A robot's control computer sits in a box on the deck; this part forms its back and both sides. Origin: middle of the back's outer face, on the deck; x right, y forward, z up.
- Deck: M4 threads at x ±110, y 62 and 106.
- Front plate: 258.4 wide, fits between the sides, its outer face at y 152. Its side flanges, 258.8 over their outer faces, reach back to y 114. M3 screws enter them through the sides at y 122, z 40 and 128.
- Flat lid, underside at z 151.4: M3 screws from above at (0, 9), (±90, 9), (±122, 43), (±122, 134); threads are needed here.
- Door in the back, z 4 to 112, from a hinge line at x -99.5 to x 102. Rivets of 2.5 mm hold the hinge at x -106 and a door stop at x 107, at z 11, 58 and 105.
- The door with its disk weighs about 0.3 kg.
- Posts stand at x ±144. 100 a year.

One bent sheet can be back, sides, feet and lid rim together, which saves joints and keeps the door opening true to the sides. I use 1.6 mm 5052, laser-cut flat with nearly all its holes in place, then bent and powder-coated.

The sides stand 262 mm apart outside, which leaves 13 mm to each post, and 258.8 mm inside. The front plate's own edges have 0.4 mm of play, but its flanges have none: they lie against the sides, whose free front ends must spring out by the thickness of the coating. The two rear corners are cut at 45 degrees by 17 mm.

At the top, 16 mm flanges turn inward along back and sides and carry M3 clinch nuts for the lid. At the bottom, a foot 60 long and 28 deep on each side reaches in to the deck screws. The back has no foot, because the door leaves only a 4 mm strip below it.

The opening starts 2.3 mm outside the hinge line, so that the knuckle can stand in it. Each flange has relief cuts at its ends, so the bends don't tear.

The part in build123d (millimetres):

```python
"""Box wall."""

from build123d import *

SKIN = 1.6
CLEAR = {2.5: 2.6, 3: 3.4, 4: 4.5, 5: 5.5, 6: 6.6}  # holes for rivets and screws
CLINCH = {3: (4.2, 6.3, 1.5), 4: (5.4, 7.9, 2), 5: (6.4, 8.7, 2)}  # clinch nuts: shank, body, height
DECK_TOP = 277
KNUCKLE = 2
KNUCKLE_GAP = KNUCKLE + 0.3
BOX_HALF, BOX_DEEP, BOX_HIGH, BOX_CUT, BOX_Y = 131, 152, 153, 17, -207
BOX_DOOR_Z, BOX_DOOR_HIGH, BOX_HINGE_X, BOX_JAMB_X = 4, 108, -99.5, 102
BOX_RIVETS_Z, HINGE_RIVET_X = (7, 54, 101), 6.5
LID_SCREW_IN = 9
UP = (0, 0, 1)
DOWN = (0, 0, -1)
RIGHT = (1, 0, 0)
FORE = (0, 1, 0)
AFT = (0, -1, 0)
BOTH = (-1, 1)
UNDER = (Align.CENTER, Align.CENTER, Align.MAX)


def at(point, normal, along=None):
    """A place on a face, its z pointing out of the face."""
    return Plane(point, x_dir=along, z_dir=normal).location


BOX = Pos(0, BOX_Y, DECK_TOP)
BOX_LID = BOX * Pos(0, 0, BOX_HIGH - SKIN)
BOX_DOOR = at((BOX_HINGE_X, BOX_Y, DECK_TOP + BOX_DOOR_Z), AFT, RIGHT)
BOX_STOP = at((BOX_JAMB_X, BOX_Y + SKIN, DECK_TOP + BOX_DOOR_Z), AFT, RIGHT)
BOX_FOOT_SCREWS = [BOX * Pos(s * (BOX_HALF - 21), y, SKIN) for s in BOTH for y in (62, 106)]
BOX_SIDE_SCREWS = [BOX * at((s * BOX_HALF, BOX_DEEP - 30, z), (s, 0, 0)) for s in BOTH for z in (40, 128)]
LID_SCREWS = [BOX_LID * Pos(x, y, SKIN) for x, y in [*[(x, LID_SCREW_IN) for x in (-90, 0, 90)], *[(s * (BOX_HALF - LID_SCREW_IN), y) for s in BOTH for y in (43, 134)],
                                                     *[(s * 15, BOX_DEEP - LID_SCREW_IN) for s in BOTH]]]
JAMB_RIVETS, LEAF_RIVETS = [[BOX_DOOR * Pos(s * HINGE_RIVET_X, z) for z in BOX_RIVETS_Z] for s in BOTH]
STOP_RIVETS = [BOX_STOP * Pos(5, z, SKIN) for z in BOX_RIVETS_Z]


def bent(points, t, r):
    """The section of a bent sheet: one face runs through points, the metal lies to its left, r is the inside radius."""
    face = [Vector(p) for p in points]
    lefts = [Vector(UP).cross(b - a).normalized() for a, b in zip(face, face[1:])]
    other = [p + (a + b) * (t / (1 + a.dot(b))) for p, a, b in zip(face, lefts[:1] + lefts, lefts + lefts[-1:])]
    with BuildSketch(mode=Mode.PRIVATE) as section:
        Polygon(*face, *other[::-1], align=None)
        for p, q, a, b in zip(face[1:], other[1:], lefts, lefts[1:]):
            outer, inner = (p, q) if a.cross(b).Z > 0 else (q, p)
            fillet(section.vertices().sort_by_distance(inner)[0], r)
            fillet(section.vertices().sort_by_distance(outer)[0], r + t)
    return section.sketch


def fold(plane, points, t, long, r=None):
    """Adds a bent sheet whose section lies in plane."""
    extrude(plane * bent(points, t, r or t), amount=long, dir=plane.z_dir)


def flange(corner, back, out, wide, leg, t):
    """Adds a square flange with its bend reliefs. corner: the middle of its outer corner; back: toward the sheet; out: along the leg."""
    plane = Plane(corner, x_dir=back, z_dir=Vector(back).cross(Vector(out)))
    with Locations(plane):
        Box(2.5 * t, t, wide + 2 * t, align=(Align.MIN, Align.MIN, Align.CENTER), mode=Mode.SUBTRACT)
    fold(plane.offset(-wide / 2), [(0, leg), (0, 0), (3 * t, 0)], t, wide)


def drill(place, spots, d, deep):
    """Cuts the holes of a pattern in the piece that stands at place."""
    with Locations(*[place.inverse() * spot for spot in spots]):
        Cylinder(d / 2, deep, align=UNDER, mode=Mode.SUBTRACT)


def block(x, y, z, mode=Mode.ADD):
    """A box between the given limits."""
    with Locations((min(x), min(y), min(z))):
        Box(abs(x[1] - x[0]), abs(y[1] - y[0]), abs(z[1] - z[0]), align=Align.MIN, mode=mode)


BOX_LINE = [(-BOX_HALF, BOX_DEEP), (-BOX_HALF, BOX_CUT), (BOX_CUT - BOX_HALF, 0), (BOX_HALF - BOX_CUT, 0), (BOX_HALF, BOX_CUT), (BOX_HALF, BOX_DEEP)]

high = BOX_HIGH - SKIN
with BuildPart() as wall:
    fold(Plane.XY, BOX_LINE, SKIN, high)
    block((BOX_HINGE_X - KNUCKLE_GAP, BOX_JAMB_X), (0, SKIN), (BOX_DOOR_Z, BOX_DOOR_Z + BOX_DOOR_HIGH), Mode.SUBTRACT)
    flange((0, 0, high), DOWN, FORE, 196, 16, SKIN)
    for s in BOTH:
        flange((s * BOX_HALF, 89, high), DOWN, (-s, 0, 0), 108, 16, SKIN)
        flange((s * BOX_HALF, 84, 0), UP, (-s, 0, 0), 60, 28, SKIN)
    drill(BOX, LID_SCREWS[:7], CLINCH[3][0], 2 * SKIN)
    drill(BOX, BOX_FOOT_SCREWS, CLEAR[4], SKIN)
    drill(BOX, BOX_SIDE_SCREWS, CLEAR[3], SKIN)
    drill(BOX, JAMB_RIVETS + STOP_RIVETS, CLEAR[2.5], SKIN)

result = wall.part
```
